Design the crossbeam that links two ball nuts to two guide posts in the lift of a hospital robot; 400 are needed a year. From the beam's middle, the nuts sit at 95 mm on each side, with 28 mm bodies pointing up and flanges below that have four M5 clearance holes on a 38 mm circle, while the 20 mm posts stand on top at 150 mm, each with an M8 thread in its foot. Each post pushes down with up to 1.7 kN, and an inductive sensor with a range of 4 mm looks at the beam's long side from 26 mm off the line of the screws.

Post and nut are 55 mm apart, so each side puts 1,700 × 55 = 94 N m into the beam. I choose 6061-T6 flat bar, 50 × 20 mm and 330 mm long.

The weakest section is through a nut bore, where 22 mm of width is left. Its modulus is 22 × 20²/6 = 1,467 mm³, which gives 64 MPa. The 50 mm width also brings the side to 1 mm from the sensor.

The nuts' flanges bear from below, so the load presses the beam onto them and their M5 screws only keep them in place. Each post stands in a 20.03 mm seat, 8 mm deep, that holds it upright; a 9 mm hole below takes its M8 screw.

The spacing of nuts and posts decides whether the lift runs freely. All seats and holes are therefore machined in one set-up, and only the lead-ins underneath are cut after turning the bar over.

The part in CadQuery (millimetres):

```python
"""Yoke."""

import cadquery as cq

SCREW_X = 95
GUIDE_X = 150
GUIDE_D = 20
YOKE_T = 20
YOKE_HALF = 165
YOKE_W = 50
NUT_D, NUT_PCD = 28, 38  # ball nut 1605, DIN 69051
POST_SEAT = (GUIDE_D + 0.03, 8)
CLEAR = {3: 3.4, 4: 4.5, 5: 5.5, 6: 6.6, 8: 9}
LEAD_IN = 0.5
BOTH = (-1, 1)


def ring_of(pcd, x):
    """Four points on a bolt circle."""
    a = pcd / 8 ** 0.5
    return [(x + i * a, j * a) for i in BOTH for j in BOTH]


screws = [(s * SCREW_X, 0) for s in BOTH]
guides = [(s * GUIDE_X, 0) for s in BOTH]
seat_d, seat_depth = POST_SEAT

result = (
    cq.Workplane("XY")
    .box(2 * YOKE_HALF, YOKE_W, YOKE_T, centered=(True, True, False))
    # Fitting bores with a lead-in
    .faces("<Z").workplane()
    .pushPoints(screws)
    .cskHole(NUT_D, NUT_D + 2 * LEAD_IN, 90)
    .faces(">Z").workplane()
    .pushPoints(guides)
    .cskHole(seat_d, seat_d + 2 * LEAD_IN, 90, depth=seat_depth)
    # Screw holes
    .faces(">Z").workplane()
    .pushPoints(guides)
    .hole(CLEAR[8])
    .faces(">Z").workplane()
    .pushPoints([point for x, _ in screws for point in ring_of(NUT_PCD, x)])
    .hole(5)
)
```
